- Sets the left bearing of an earthing switch's shaft off the cell's wall, so that the shaft's end has room to float.
- Datum: the wall's face. The 30 mm shaft ends 4 from it, and may end 4 nearer or 4 further, as the frame is welded. It must never be pressed against the wall, and must always fill the bearing's full thickness.
- The bearing is a flat plate, 56 round, with two ears 28 wide. Two M6 screws, 84 apart, pass through it into nuts in the wall.
- The screws' line is 60° from the horizontal. The wall ends 40 behind the shaft's axis.
- When the breaker truck is driven against the earthed switch's interlock, this bearing takes about 0.8 kN across the shaft.
- Dry indoor air, up to 40 °C.
- 300 a year.

**Thickness** follows from the float: 4 toward the wall plus 4 away from it is 8. At one extreme the shaft just reaches the wall, and at the other it is still level with the bearing's back.

**Bore:** 34 round a 30 shaft, so the spacer guides nothing. The screw holes are 8 for M6, and let the plate shift by 1. That still leaves 1 of the 2 mm gap, and the bearing alone locates the shaft.

**Outline:** it repeats the bearing's disc and ears, so the bearing is backed right under its screws. At 60° an ear reaches 42 x cos 60° + 14 = 35 behind the axis, inside the wall's 40.

Since nothing rubs on it, plain S235 does instead of bronze. The laser cuts outline, bore and holes from 8 mm plate in one go; zinc plating protects it.

CAD program (build123d, mm):

```python
"""Bearing spacer."""

import math
from build123d import *

EARTH_D = 30
EARTH_BEARING = (56, 8)
EARTH_BEARING_SCREWS = 84
X, Y, Z = Vector(1, 0, 0), Vector(0, 1, 0), Vector(0, 0, 1)
WAYS = {"X": X, "Y": Y, "Z": Z}
CUT = Mode.SUBTRACT
MIDDLE = [(0, 0)]


def across(axis, at):
    return {"X": Plane.YZ.offset(at), "Y": Plane.XZ.offset(-at), "Z": Plane.XY.offset(at)}[axis]


def about(size, middle=0):
    return (middle - size / 2, middle + size / 2)


def span(pair):
    return pair[1] - pair[0]


def boss(axis, reach, d, centres=MIDDLE, mode=Mode.ADD):
    with BuildSketch(across(axis, reach[0])) as circles:
        with Locations(*centres):
            Circle(d / 2)
    extrude(circles.sketch, amount=span(reach), dir=WAYS[axis], mode=mode)


def drill(axis, reach, d, centres=MIDDLE):
    boss(axis, reach, d, centres, CUT)


def slot(axis, reach, wide, start, end, mode=CUT):
    run = Vector(*end) - Vector(*start)
    with BuildSketch(across(axis, reach[0])) as outline:
        with Locations(Vector(*start) + run / 2):
            SlotCenterToCenter(run.length, wide, rotation=math.degrees(math.atan2(run.Y, run.X)))
    extrude(outline.sketch, amount=span(reach), dir=WAYS[axis], mode=mode)


def arm(thick, wide, start, end):
    """A flat arm with round ends, lying on z = 0."""
    slot("Z", (0, thick), wide, start, end, Mode.ADD)


def bearing_plate(bore):
    wide, thick = EARTH_BEARING
    boss("Z", (0, thick), wide)
    arm(thick, 28, *[(u, 0) for u in about(EARTH_BEARING_SCREWS)])
    drill("Z", (0, thick), bore)


with BuildPart() as part:
    bearing_plate(EARTH_D + 4)
    drill("Z", (0, EARTH_BEARING[1]), 8, [(u, 0) for u in about(EARTH_BEARING_SCREWS)])

result = part.part
```
